Each chamber has two doors on three hinges each, so we need 1,200 of these a year: the half of the hinge that stays on the chamber.

The datum is the pin's axis at the hinge's middle. The pin is 5 mm thick and 50 mm long between its heads, and must sit tight in this part. Its axis is vertical, 5 mm out from the chamber's side wall and 14.35 mm in front of the wall's end. Two M5 threads in the wall lie 28.5 mm back from the axis, 12.5 mm above and below the middle. The door's half has two knuckles, 9.76 mm long, centred 10.06 mm above and below the middle, and turns freely.

The chamber is pushed through a wall opening with the hinges on, so nothing may stand out more than 12 mm from its side. A door weighs 17 kg, with its weight 490 mm from the pin. The outer hinges are 820 mm apart. Expect isopropanol wipes.

The door's weight pulls sideways on the outer hinges with 100 N (17 x 9.81 x 490 / 820). At the bottom hinge that force lifts the leaf off the wall, 28.5 mm from its screws.

A 2.5 mm sheet bears this. Across the screw holes 39 mm of width is left, and the stress is 70 MPa (100 x 28.5 / 40.6 mm³). The same thickness curls round the 5 mm pin at a radius of one thickness and puts the axis 5 mm from the wall, as asked. The knuckles then stand out 10 mm.

The leaf is laser cut from 304, curled, tumbled and passivated. Stainless needs no coating that would wear off in the joint.

It is 50 mm long, with three knuckles of 9.76 mm. The gaps between them are 10.36 mm, so the door's knuckles have 0.3 mm at each side. The screw holes are 5.5 mm, and the plate runs 10 mm past them.

CAD program (CadQuery, mm):

```python
"""Wall leaf, lying down: the pin's vertical axis is along y, the plate runs back along +x, and the wall's face is at z = -5."""

import math

import cadquery as cq

HINGE_L = 50
HINGE_SCREWS = (-12.5, 12.5)
LEAF = 2.5
PIN_D = 5
KNUCKLE_PLAY = 0.3
KNUCKLE = (HINGE_L + KNUCKLE_PLAY) / 5
WALL_CURL = PIN_D / 2
WALL_REACH = 28.5
LEAF_EDGE = 10
CLEAR = {4: 4.5, 5: 5.5}

curl = WALL_CURL
reach = WALL_REACH
knuckles = 3

outer = curl + LEAF
diagonal = math.sqrt(0.5)

# One knuckle: a three-quarter curl running out into a short tongue
knuckle = (
    cq.Workplane("XZ")
    .moveTo(curl, 0)
    .threePointArc((-curl * diagonal, curl * diagonal), (0, -curl))
    .lineTo(outer + 1, -curl)
    .lineTo(outer + 1, -outer)
    .lineTo(0, -outer)
    .threePointArc((-outer * diagonal, outer * diagonal), (outer, 0))
    .close()
    .extrude((KNUCKLE - KNUCKLE_PLAY) / 2, both=True)
)

# Plate with rounded outer corners and screw holes
leaf = (
    cq.Workplane("XY", origin=(outer + 1, 0, -outer))
    .box(reach + LEAF_EDGE - outer - 1, HINGE_L, LEAF, centered=(False, True, False))
    .edges("|Z and >X")
    .fillet(1.5)
    .faces(">Z")
    .workplane(origin=(reach, 0, 0))
    .pushPoints([(0, y) for y in HINGE_SCREWS])
    .hole(CLEAR[5])
)

for i in range(knuckles):
    leaf = leaf.union(knuckle.translate((0, (2 * i + 1 - knuckles) * KNUCKLE, 0)))

result = leaf
```
